- Sits on a pivot pin of Ø50, between a cast boss and the bearing of a cylinder rod's eye.
- Datum: the bearing's middle plane.
- Bearing: sealed, inner ring's face at 14 mm; nothing wider than Ø58 may touch it.
- Boss: face at 45.5 mm, cast, so its height scatters. A 1.2 mm shim, chosen on assembly, lies against the spacer, and 0.3 mm of play is wanted.
- Eye: face at 23 mm, with an Ø82 opening on this side. Only a press fit holds it on the bearing, and it must not creep off toward the boss.
- The eye turns through about 170° against the boss and can tilt slightly.
- 400 a year.

The gap is 45.5 - 14 = 31.5 mm. Less the shim and the play, the spacer is 30 mm long. The shim takes up the casting's scatter until the boss stands 1.2 mm too high, where no shim is left. A sand casting can exceed that; the spacer's boss end is then faced off by the excess, which leaves the collar's distance from the eye as it is. For all other robots one length serves.

A plain tube would set the distance but would not hold the eye. I add a collar of Ø92, 20 mm long, at the boss's end. It overlaps the rim of the eye's Ø82 opening by 5 mm all round and stands 1 mm off the eye's face. In normal running it touches nothing, and if the press fit slips, the eye can creep little more than that 1 mm.

The nose is Ø62, which passes freely into the opening, and tapers to Ø58 over its last 2 mm so that it bears on the inner ring alone and clears the seal. The bore is Ø50.2, a loose fit on the pin.

It is turned from a sawn disc of C45 and blackened.

CAD program (FreeCAD, mm):

```python
"""Rod spacer. z = 0 is its end toward the boss, 44 mm from the bearing's middle plane; z rises toward the bearing."""

import FreeCAD as App
import Part
from FreeCAD import Vector

PIN_BOSS_TOP = 299.5
BALANCE_PLANE = 345
PIVOT_BEARING, PIVOT_SHOULDER = (25, 45, 28), 29  # BS2-2210-2RS: bore radius, outer radius, width; what bears on its inner ring

HALF_BEARING = PIVOT_BEARING[2] / 2
ROD_EYE_WIDTH = 46
SHIM = 1.2  # chosen on assembly, so that the spacer has 0.3 of play over the cast boss
ROD_SPACER_LENGTH = BALANCE_PLANE - HALF_BEARING - PIN_BOSS_TOP - SHIM - 0.3  # its collar keeps the rod's eye on its bearing
ROD_COLLAR = ROD_SPACER_LENGTH + HALF_BEARING - ROD_EYE_WIDTH / 2 - 1
outside = [(45.5, 0), (46, 0.5), (46, ROD_COLLAR - 0.5), (45.5, ROD_COLLAR), (31, ROD_COLLAR), (31, ROD_SPACER_LENGTH - 2), (PIVOT_SHOULDER, ROD_SPACER_LENGTH)]
inside = [(PIVOT_BEARING[0] + 0.1, 0), (PIVOT_BEARING[0] + 0.1, ROD_SPACER_LENGTH)]

corners = outside + inside[::-1]
profile = Part.Face(Part.makePolygon([Vector(r, 0, z) for r, z in corners + corners[:1]]))

result = profile.revolve(Vector(0, 0, 0), Vector(0, 0, 1), 360)
Part.show(result)
```
